On the left flank of a robot, a trim rail continues the line of a hoop forward, frames a service socket and holds down the edge of a 4 mm body panel. Take the rear of its two M6 threads in the steel hull side as datum; the other is 196 mm ahead at the same height. The panel lies on the hull and ends 18 mm behind the datum. The socket's 40 mm square flange is centred 44 mm behind and 24 mm above. The hoop's front edge is 116 mm behind, from 15 mm below to 86 mm above, and its outer face is 30 mm off the hull. From that edge a foot reaches forward to 86 mm behind the datum, 14 mm high, centred at the datum's height, and 15 mm off the hull. Only hands lean on the rail. Make 20 a year, each under 400 mm, for sun and salt air.

One piece has to meet a hoop, a socket, a panel and a flat hull, with a different depth at each. At 20 a year that is a printed part. PA12 is tough enough for knocks and stands salt, but bare it turns brittle in the sun, so the rail is painted. The 361 mm length fits the printer.

The rail is 26 mm deep and lies on the panel, so its outer face runs flush with the hoop's. It tapers toward the nose, with 4 mm chamfers along the outer edges.

Behind the panel's end the rail runs on for 97 mm, 4 mm clear of the hull, and a hand that leans there would pry at the rear screw with up to 97 / 18 = 5.4 times its force. So the back has a 4 mm pad that stands on the hull between socket and hoop, from 65 to 115 mm behind the datum and 8 to 46 mm above it. The rail ends 1 mm short of the hoop's edge. Over the 115 mm from the datum printing can add 0.3 mm and 40 °C of warming 0.5 mm, and without a gap the rail would press on the hoop.

Round the socket a pocket leaves a 5 mm floor, with a 42 mm square cut-out that clears the flange by 1 mm all round. The rear screw sits on this floor. The front screw's head is sunk 21 mm deep in a 13 mm bore, out of the way of hands. A notch with 1 mm of play passes over the hoop's foot, so the rail comes off while the hoop stays on.

Between the screws the back is hollowed to a 4 mm skin, which saves powder and weight.

The model, in OpenSCAD:

```openscad
// Left rail. X runs to the tail, Y up, and Z outward from the robot's middle.
// The brief's datum is at X = 116, Y = 452, on the hull's face at Z = 326.

$fn = 96;
eps = 0.01;

CLEAR_M6 = 6.6;
BODY_W = 330;
HOOP_W = 356;
HOOP_LOW = 437;
HOOP_SPLIT = 232;
HOOP_EDGE = 4;
HOOP_WALL = 4;
HOOP_FRONT = [232, 538];
RAIL_NOSE = [[77, 509], [-110, 481], [-131, 466], [-128, HOOP_LOW]];
POCKET = [[86, 501], [216, 507], [HOOP_SPLIT + 8, 444], [101, 444]];
POCKET_FLOOR = 335;
SOCKET_AT = [160, 476];
SOCKET_FLANGE = 40;
RAIL_SCREWS = [[116, 452], [212, 452]];
RAIL_PIN = [-80, 452];
HOOP_PAD = [10, 7, 6];
HULL_W = 326;
RAIL_END = HOOP_SPLIT - 1;  // the gap leaves room for the printer's error and for growth in the sun
RAIL_PAD = [[181, RAIL_END], [460, 498]];  // on the rail's back, between socket and hoop
PANEL_HOLES = [RAIL_SCREWS[0], RAIL_PIN];

function unit(v) = v / norm(v);
function xy(p) = [p[0], p[1]];

// The point at x on the line through a and b
function on_line(a, b, x) = [x, a[1] + (x - a[0]) * (b[1] - a[1]) / (b[0] - a[0])];

// The arc that rounds corner p between its neighbours a and b
function corner(a, p, b, r) =
    let (
        u = unit(a - p),
        v = unit(b - p),
        half = acos(u * v) / 2,
        c = p + unit(u + v) * r / sin(half),
        start = p + u * r / tan(half) - c,
        from = atan2(start[1], start[0]),
        sweep = sign(cross(v, u)) * (180 - 2 * half),
        steps = ceil($fn * abs(sweep) / 360)
    )
    [for (i = [0 : steps]) c + r * [cos(from + sweep * i / steps), sin(from + sweep * i / steps)]];

// A closed outline; a point's third number rounds that corner.
module outline(points) {
    n = len(points);
    polygon([
        for (i = [0 : n - 1])
            let (p = points[i])
            each len(p) > 2
                ? corner(xy(points[(i + n - 1) % n]), xy(p), xy(points[(i + 1) % n]), p[2])
                : [p]
    ]);
}

// Cylinders to cut holes with.
module bores(points, d, h) {
    for (p = points)
        translate(p) cylinder(d = d, h = h);
}

// A box between three pairs of limits.
module block(x, y, z) {
    translate([x[0], y[0], z[0]])
        cube([x[1] - x[0], y[1] - y[0], z[1] - z[0]]);
}

// A convex outline at the rail's full height, chamfered around its outer face
module chamfered() {
    translate([0, 0, BODY_W])
        hull() {
            linear_extrude(HOOP_W - BODY_W - HOOP_EDGE) children();
            linear_extrude(HOOP_W - BODY_W) offset(delta = -HOOP_EDGE) children();
        }
}

module hoop_pocket() {
    translate([0, 0, POCKET_FLOOR])
        linear_extrude(40)
            outline([for (p = POCKET) [p[0], p[1], 4]]);
}

// The hoop's front foot, which lies on the hull through a notch in the rail
module hoop_pad(play = 0) {
    x = RAIL_SCREWS[1][0];
    z = RAIL_SCREWS[1][1];
    block([x - HOOP_PAD[0] - play, HOOP_SPLIT + 10],
          [z - HOOP_PAD[1] - play, z + HOOP_PAD[1] + play],
          [HULL_W, POCKET_FLOOR + HOOP_PAD[2]]);
}

// The top edge bends inward at the nose's first point, so two convex bodies meet there.
module rail_body() {
    past = HOOP_SPLIT + 20;
    difference() {
        union() {
            chamfered()
                outline([
                    [past, HOOP_LOW],
                    on_line(RAIL_NOSE[1], RAIL_NOSE[0], past),
                    [each RAIL_NOSE[1], 20],
                    [each RAIL_NOSE[2], 14],
                    [each RAIL_NOSE[3], 10]
                ]);
            chamfered()
                outline([
                    [past, HOOP_LOW + 23],
                    on_line(RAIL_NOSE[0], HOOP_FRONT, past),
                    on_line(RAIL_NOSE[0], HOOP_FRONT, 0),
                    [0, HOOP_LOW + 23]
                ]);
        }
        block([RAIL_END, past + 10], [HOOP_LOW - 10, HOOP_FRONT[1] + 20], [BODY_W - 10, HOOP_W + 10]);
    }
}

module left_rail() {
    difference() {
        rail_body();
        hoop_pocket();
        translate([0, 0, BODY_W - eps])
            linear_extrude(HOOP_W - BODY_W - HOOP_WALL + eps)
                outline([[-62, HOOP_LOW + 7], [-62, 480], [74, 500], [86, HOOP_LOW + 7]]);
        translate([0, 0, BODY_W - eps])
            bores(PANEL_HOLES, CLEAR_M6, 10 + eps);
        hoop_pad(1);
        translate([each SOCKET_AT, BODY_W])
            cube([SOCKET_FLANGE + 2, SOCKET_FLANGE + 2, 20], center = true);
        translate([0, 0, POCKET_FLOOR])
            bores([RAIL_PIN], 13, HOOP_W - POCKET_FLOOR + 1);
    }
    block(RAIL_PAD[0], RAIL_PAD[1], [HULL_W, BODY_W + eps]);  // it stands on the hull, where the panel has ended
}

left_rail();
```
